Design the top, control face and nose front of a wax dispenser's upper housing, 300 a year, wiped daily with ethanol. Take x from the middle, y back from the deck's front edge, z up from the bench. Side panels have inner faces at x ±307.5 and front edges from y 246, z 276 to y 272.5, z 375, with slots 20.2 mm long at y 400 in the top. A lid 454 mm wide lies in the top from y 347 to the rear at y 542. Two nose cheeks, 53 mm apart outside at y 167 and 68 at y 246, flank a valve block that starts at y 174 and spans z 207 to 233; the nose's floor is at z 201.5. From the face's middle, a display glass 107 x 42 is at x 70.5 with posts at 123 x 62; six key caps of 11.5 mm are at (186.5, ±23), (163.5, 0), (209.5, 0) and (229.5, ±23), a lamp at (249, 0), and six board posts about x 210, spaced 56 and 64. A film 578 x 80, unbroken on its outside, is glued to the face over all of these and keeps wax and ethanol out.

A seam across the face or nose would collect wax, so top, face and nose front are one piece of 1.5 mm steel, laser cut, folded and powder coated.

- The face follows the side panels' edges and so leans back 15°, toward the eyes of a seated user.
- Below the face only a tongue continues, 53 mm wide at the tip and spreading with the cheeks. Two bends of 12 mm inside radius carry it down to the nose's floor. Its inner face stays at least 3 mm from the valve block; the lower bend comes closest.
- The top is cut out 456 mm wide from y 346 to the rear edge, leaving 1 mm round the lid.
- Key holes are 12.9 mm, 0.7 mm clear of the caps all round, so small errors of the board's place don't make a key bind.
- Holes of 4.2 mm take pressed-in posts, so no screw heads show on the face.
- A tab at each side enters the side panels' slots and sets the position for welding.

The part in FreeCAD (millimetres):

```python
"""Head. Top, face and the nose's front in one piece."""

from math import atan2, cos, radians, tan
import FreeCAD as App
import Part
from FreeCAD import Vector

T = 1.5
TOWER_W, COLUMN_Y, BACK_Y, HEAD_Z, TOP_Z = 618, 330, 542, 276, 375
INNER_W = TOWER_W - 2 * T
FACE_Y, FACE_LEAN = 246, 15
FACE_H = (TOP_Z - HEAD_Z) / cos(radians(FACE_LEAN))
NOSE_Y, NOSE_Z, NOSE_KNEE_Z, NOSE_ROOT_Z, NOSE_R = 167, 201.5, 237, 261, 12
NOSE_TIP_W, NOSE_ROOT_W = 53, 68
NOSE_TAPER = atan2((NOSE_ROOT_W - NOSE_TIP_W) / 2, FACE_Y - NOSE_Y)
TAB = 20
TAB_Y = 400
STANDOFF_HOLE = 4.2
LID_W = 454
LID_Y = 347
DISPLAY_X = 70.5
GLASS_W = 107
GLASS_H = 42
KEY_X = 186.5
KEY_STEP = 23
SIDE_KEY_X = 229.5
LED_X = 249
KEYS = [(KEY_X, KEY_STEP), (KEY_X, -KEY_STEP), (KEY_X - KEY_STEP, 0), (KEY_X + KEY_STEP, 0), (SIDE_KEY_X, KEY_STEP), (SIDE_KEY_X, -KEY_STEP)]
CAP_D = 11.5
DISPLAY_HOLES = (123, 62, 2, 2)
CONTROL_X = 210
CONTROL_HOLES = (56, 64, 3, 2)
FACE_PLAY = 0.7


def face_y(z):
    return FACE_Y + (z - HEAD_Z) * tan(radians(FACE_LEAN))


FACE = App.Placement(Vector(0, face_y((HEAD_Z + TOP_Z) / 2), (HEAD_Z + TOP_Z) / 2), App.Rotation(Vector(1, 0, 0), 90 - FACE_LEAN))
HEAD_LINE = [(BACK_Y, TOP_Z), (face_y(TOP_Z), TOP_Z), (face_y(NOSE_ROOT_Z), NOSE_ROOT_Z), (NOSE_Y, NOSE_KNEE_Z), (NOSE_Y, NOSE_Z)]


def inset(points, t):
    """The line that runs t to the left of the points."""
    p = [Vector(0, y, z) for y, z in points]
    left = [Vector(0, a.z - b.z, b.y - a.y).normalize() for a, b in zip(p, p[1:])]
    mitres = [left[0], *((m + n) * (1 / (1 + m.dot(n))) for m, n in zip(left, left[1:])), left[-1]]
    return [a + m * t for a, m in zip(p, mitres)]


def folded(points, width, radii, t=T):
    """A folded sheet, centred on x = 0: one face runs through the points, the metal lies to their left."""
    p, q = inset(points, 0), inset(points, t)
    section = Part.Face(Part.makePolygon(p + q[::-1] + [p[0]]))
    sheet = section.translated(Vector(-width / 2, 0, 0)).extrude(Vector(width, 0, 0))
    for k, r in enumerate(radii, 1):
        outer, inner = (p[k], q[k]) if (p[k] - p[k - 1]).cross(p[k + 1] - p[k]).x > 0 else (q[k], p[k])
        for corner, radius in ((inner, r), (outer, r + t)):
            edges = [e for e in sheet.Edges if e.CenterOfMass.distanceToPoint(corner) < 0.001]
            sheet = sheet.makeFillet(radius, edges)
    return sheet


def grid(x, step_x, step_y, columns, rows):
    """The points of a grid centred on (x, 0)."""
    return [(x + (i - (columns - 1) / 2) * step_x, (j - (rows - 1) / 2) * step_y) for i in range(columns) for j in range(rows)]


head = folded(HEAD_LINE, INNER_W, [T, NOSE_R, NOSE_R])

# Below the face only the nose stays
below = Part.makeBox(TOWER_W, 150, 200, Vector(-TOWER_W / 2, -FACE_H / 2 - 150, -100)).transformed(FACE.toMatrix())
outline = [Vector(s * (NOSE_TIP_W / 2 + (y - NOSE_Y) * tan(NOSE_TAPER)), y, 0) for s, y in ((-1, 0), (1, 0), (1, COLUMN_Y), (-1, COLUMN_Y))]
nose = Part.Face(Part.makePolygon(outline + [outline[0]])).extrude(Vector(0, 0, TOP_Z))
head = head.cut(below.cut(nose))

# Lid opening
lid = Part.makeBox(LID_W + 2, 2 * (BACK_Y - LID_Y + 1), 4 * T, Vector(-LID_W / 2 - 1, LID_Y - 1, TOP_Z - 2 * T))
lid = lid.makeFillet(2, [e for e in lid.Edges if e.BoundBox.ZLength > T])
head = head.cut(lid)

# Side tabs
tabs = [Part.makeBox(2 * T, TAB, T, Vector(x - T, TAB_Y - TAB / 2, TOP_Z - T)) for x in (-INNER_W / 2, INNER_W / 2)]
head = head.multiFuse(tabs).removeSplitter()

# Openings in the face
holes = [(x, y, STANDOFF_HOLE / 2) for x, y in grid(DISPLAY_X, *DISPLAY_HOLES) + grid(CONTROL_X, *CONTROL_HOLES)]
holes += [(x, y, CAP_D / 2 + FACE_PLAY) for x, y in KEYS]
holes.append((LED_X, 0, 2))
openings = [Part.makeBox(GLASS_W, GLASS_H, 4 * T, Vector(DISPLAY_X - GLASS_W / 2, -GLASS_H / 2, -2 * T))]
openings += [Part.makeCylinder(r, 4 * T, Vector(x, y, -2 * T)) for x, y, r in holes]
head = head.cut([o.transformed(FACE.toMatrix()) for o in openings])

result = head.removeSplitter()
Part.show(result)
```
